It drives the port pod of a toy submarine, straight from a small motor. Distances run aft from the shaft gland's face.

- Shaft: 2 mm to 3.0 mm aft, then stepped down to 1.56 mm; a knurl of 1.76 mm from 4.0 to 8.5 mm; end at 9.0 mm. The propeller must hold on it without a screw.
- Room: a cage with a bore of 30.7 mm, and a steering vane from 13.5 mm aft.
- Ahead, it turns clockwise seen from astern, at 2,800 to 3,700 rpm. The motor is rated at 1.2 mN m and stalls at 2.7.
- Thrust: at least 0.08 N at the low speed, but no more than 0.18 N at the high one, or it may roll the boat over.
- Fingers and pool dirt get in. 100,000 a year.

The thrust has a ceiling as well as a floor, so this isn't the largest propeller that fits. Three blades, 24 mm across in a 30.7 mm cage, with a fine pitch of 8 mm, should give 0.09 N at 2,800 rpm and 0.15 N at 3,700. Both are estimates for a tank test.

I mould it in polypropylene, which is tough and gives when a finger or a twig meets it. The blades are 9.2 mm wide and 1.1 mm thick along the axis, right-handed for the given turn.

The hub is 6 mm across and begins 1 mm behind the gland. Its bore is 1.67 mm, so the 1.76 mm knurl bites into it. The mouth is wider and slips over the full shaft in the last 2 mm of the press, which keeps the hub in line. It goes on until the shaft's end meets the bore's floor, and that sets its place without a gauge. The tail is rounded and ends short of the vane.

The part in build123d (millimetres):

```python
"""Port propeller. X runs aft along the shaft, and the gland's face is at X = 24.5."""

import math
from build123d import *

MOTOR_X, SHAFT_D, SHAFT_L = 17, 2, 16.5
SHAFT_END_L = 6
PROP_R, PROP_FROM, PROP_TO, PROP_HUB_R, PROP_BORE, PROP_PITCH, BLADE_X, BLADE_W, BLADE_T, BLADES = 12, 25.5, 36, 3, 1.67, 8, 30, 9.2, 1.1, 3  # a fine pitch, for no more thrust than the boat rights
SUB = Mode.SUBTRACT


def outline(points, plane=Plane.XY):
    """A face through corners (u, v), or (u, v, radius) where they are round."""
    face = Face(Wire.make_polygon([(p[0], p[1], 0) for p in points]))
    for u, v, radius in (p for p in points if len(p) > 2):
        face = face.fillet_2d(radius, [face.vertices().sort_by_distance((u, v, 0))[0]])
    return plane * (face if face.normal_at().Z > 0 else -face)


def blade_sheet(front, back):
    """The twisted sheet that a blade is cut from: from front to back of its middle, or, without front, from well ahead of the hub."""
    sections, y = [], BLADE_W / 2 + 1.5
    for z, radius in ((1.4, 3.5), (7.7, 7.7), (14, 14)):
        rise = y * PROP_PITCH / (2 * math.pi * radius)
        ahead = [BLADE_X + k * rise + front if front is not None else PROP_FROM - 5 for k in (1, -1)]
        sections.append(Wire.make_polygon([(ahead[0], -y, z), (BLADE_X + rise + back, -y, z), (BLADE_X - rise + back, y, z), (ahead[1], y, z)]))
    return Solid.make_loft(sections)


def blade_plan(grow=0.0):
    with BuildPart() as part:
        with BuildSketch(Plane.YZ.offset(PROP_FROM - 4)), Locations((0, (PROP_R + 1.2) / 2)):
            Ellipse(BLADE_W / 2 + grow, (PROP_R - 1.2) / 2 + grow)
        extrude(amount=20)
    return part.part


blade = blade_sheet(-BLADE_T / 2, BLADE_T / 2) & blade_plan()
bore, mouth, floor = PROP_BORE / 2, SHAFT_D / 2 + 0.03, MOTOR_X + SHAFT_L  # it is pressed on until the shaft meets the floor
with BuildPart() as part:
    revolve(outline([(PROP_FROM, 0), (PROP_FROM, PROP_HUB_R - 0.08), (BLADE_X, PROP_HUB_R), (PROP_TO - 3, PROP_HUB_R - 0.06), (PROP_TO, 1.2, 0.8), (PROP_TO, 0)]), Axis.X)
    add([blade.rotate(Axis.X, 360 * k / BLADES) for k in range(BLADES)])
    revolve(outline([(PROP_FROM, 0), (PROP_FROM, mouth + 0.4), (PROP_FROM + 0.4, mouth), (floor - SHAFT_END_L + 0.1, mouth), (floor - SHAFT_END_L + 0.8, bore), (floor, bore), (floor, 0)]), Axis.X, mode=SUB)

result = part.part
```
